- The roof of a charging pedestal's light head, about 1.4 m above the ground. It keeps out rain and closes the clamped stack below it.
- Datum: the upper rim of the lens.
- Lens rim: 347 x 247 mm outside, 3 mm thick. Its outline has end arcs of radius 173.5, side arcs of 586 and corners of 26.
- A sponge gasket lies on the rim, 3 mm thick when free and 2 when fitted.
- Four M5 tie rods on 128 x 232 mm pull the roof down. They come up through a metal plate whose upper face is 1 mm below the rim.
- The roof must locate itself in the lens.
- Full sun, rain and frost, -25 to +40 °C, and blows to IK10.
- Quantity: 1,500 a year.

Sun, rain and a domed shape point to injection moulding in ASA, which keeps its colour and toughness outdoors. The outer walls are about 3 mm.

The ledge follows the lens's outline and presses the gasket. A spigot reaches 7 mm down inside the lens with 0.5 mm of play, so it centres the roof and laps the joint. Above the ledge the side slopes in to a shoulder, and a dome rises 22 mm from there, so water runs off.

Four bosses end on the metal plate, 3 mm below the ledge. They stop the cap when the gasket has reached 2 mm, however hard the rods are pulled. Each boss takes a heat-set M5 insert, 8 mm long, as threads in ASA alone would be weak. Two ribs, 1.6 mm thick, run from each boss to the outer wall and lead the rod's pull to the ledge. They are thin, to limit sink marks on the dome.

The part in CadQuery (millimetres):

```python
"""Cap. z = 0 is the ledge that presses the gasket, 2 mm above the lens's rim."""

from math import copysign, cos, radians, sqrt, tan
import cadquery as cq

HEIGHT, WIDTH, DEPTH = 1440, 375, 275
SIDE_R, CORNER_R, LEAST_CORNER_R = 600, 40, 10
WALL = 3  # of the large mouldings
INSIDE_R = 1.5
ROOT_R = 0.75
DRAFT = 0.6
SHEET = 2  # thickness of the metal plate that the bosses end on
COLLAR_TOP = 1305
LOUVRES = 4
LOUVRE_PITCH = 22
CAP_Z, CAP_SHOULDER_Z, CAP_INSETS, CAP_EDGE_R, CAP_DOME_ARC = 1398, 1418, (14, 24), 4, 130
CAP_SPIGOT_Z, CAP_SPIGOT_INSETS = 1389, (17.5, 19)
CAP_BOSS_D, CAP_RIB_H = 10.5, 8
ROD_PITCH = (128, 232)
SPREADER_Z = COLLAR_TOP + LOUVRES * LOUVRE_PITCH
INSERT_L = 8
RIB_T = 1.6


def corners(pitch):
    return [(i * pitch[0] / 2, k * pitch[1] / 2) for k in (-1, 1) for i in (-1, 1)]


def lean(length, draft=DRAFT):
    """How far a drafted wall of that length leans."""
    return abs(length) * tan(radians(draft))


def plan(inset, z=0):
    """The pedestal's outline, set in by inset, at height z."""
    end, side, corner = WIDTH / 2 - inset, SIDE_R - inset, max(CORNER_R - inset, LEAST_CORNER_R)
    far = cq.Vector(DEPTH / 2 - SIDE_R, 0)  # centre of the side arc
    x = ((side - corner) ** 2 - (end - corner) ** 2 - far.x ** 2) / (-2 * far.x)
    centre = cq.Vector(x, sqrt((end - corner) ** 2 - x ** 2))
    a, b = far + (centre - far).normalized() * side, centre.normalized() * end
    points = [(a.x, -a.y), (a.x, a.y), (b.x, b.y), (-b.x, b.y), (-a.x, a.y), (-a.x, -a.y), (-b.x, -b.y), (b.x, -b.y)]
    outline = cq.Workplane("XY", origin=(0, 0, z)).moveTo(*points[0])
    for q, r in zip(points[1:] + points[:1], (side, corner, end, corner) * 2):
        outline = outline.radiusArc(q, -r)
    return outline.close().val()


def tiers(*levels):
    """A solid through the plan at each (inset, z)."""
    return cq.Workplane(obj=cq.Solid.makeLoft([plan(*level) for level in levels], True))


def pegs(points, d, root, tip):
    """Drafted round pegs, for bosses and cored holes: d across at z = tip, wider at z = root."""
    peg = cq.Solid.makeCone(d / 2 + lean(tip - root), d / 2, abs(tip - root))
    peg = peg.moved(cq.Location((0, 0, root), (0 if tip > root else 180, 0, 0)))
    return cq.Workplane("XY").pushPoints(points).eachpoint(lambda loc: peg.moved(loc))


def rib(start, end, t, root, tip, draft=DRAFT):
    """A drafted rib between two points: t thick at z = tip, thicker at z = root."""
    line = cq.Vector(*end) - cq.Vector(*start)
    slope = 2 * lean(tip - root, draft)
    return (
        cq.Workplane(cq.Plane(cq.Vector(*start, tip) + line * 0.5, line, (0, 0, 1)))
        .rect(line.Length - slope, t)
        .workplane(offset=root - tip)
        .rect(line.Length, t + slope)
        .loft(ruled=True)
    )


def edges_at(shape, *heights):
    """Its edges that lie level at one of those heights."""
    return shape.edges().filter(
        lambda edge: any(all(abs(edge.positionAt(k).z - z) < 0.01 for k in (0, 0.5, 1)) for z in heights)
    )


def inside_corners(shape):
    """Its sharp hollow edges."""
    solid = shape.solids().val()

    def hollow(edge):
        faces = edge.ancestors(solid, "Face").Faces()
        if len(faces) < 2:
            return False
        middle = edge.positionAt(0.5)
        first, second = [face.normalAt(middle).normalized() for face in faces[:2]]
        if first.cross(second).Length < 0.2:
            return False
        # a step out of one face and into the other stays in the material only at a hollow edge
        return solid.isInside(middle + (first - second) * 0.05)

    return shape.edges().filter(hollow)


def crown(inset, z, top):
    """The cap's dome, from the plan at z to its top: a cosine, which flattens toward the rim."""
    shares = (1, 0.8, 0.6, 0.4, 0.2, 0.04)
    rises = [cos(radians(CAP_DOME_ARC * share)) - cos(radians(CAP_DOME_ARC)) for share in shares]
    sections = [
        plan(inset).scale(share).translate(cq.Vector(0, 0, z + (top - z) * rise / rises[-1]))
        for share, rise in zip(shares, rises)
    ]
    return cq.Workplane(obj=cq.Solid.makeLoft(sections))


low, high = CAP_INSETS
outer, inner = CAP_SPIGOT_INSETS
spigot, shoulder, top, boss = CAP_SPIGOT_Z - CAP_Z, CAP_SHOULDER_Z - CAP_Z, HEIGHT - CAP_Z, SPREADER_Z + SHEET - CAP_Z
rods, knee, roof = corners(ROD_PITCH), 4, shoulder - WALL

room = tiers((inner - 0.1, spigot), (inner + 0.1, knee), (high + 1.7, roof))
room = room.union(crown(high + 1.7, roof, top - WALL))
room = edges_at(room, knee, roof).fillet(INSIDE_R)
for x, y in rods:  # two ribs lead each rod's pull to the ledge
    for end in ((copysign(DEPTH / 2, x), y), (x, copysign(WIDTH / 2, y))):
        room = room.cut(rib((x, y), end, RIB_T, top, roof - CAP_RIB_H))
room = room.cut(pegs(rods, CAP_BOSS_D, top, boss))

cap = tiers((low, 0), (low + lean(0.8), 0.8), (high, shoulder))
cap = cap.union(crown(high, shoulder, top))
cap = edges_at(cap, shoulder).fillet(CAP_EDGE_R)
cap = cap.union(tiers((outer + 0.2, spigot), (outer, 0)))
cap = inside_corners(cap).fillet(ROOT_R / 2)
cap = cap.cut(room)
cap = inside_corners(cap).fillet(ROOT_R)

# tapered seats for M5 heat-set inserts, cored on above them
cap = cap.cut(pegs(rods, 5 + 1 - 2 * lean(INSERT_L), boss, boss + INSERT_L))
cap = cap.cut(pegs(rods, 5 + 0.1, boss + INSERT_L, shoulder + 2.5))

result = cap
```
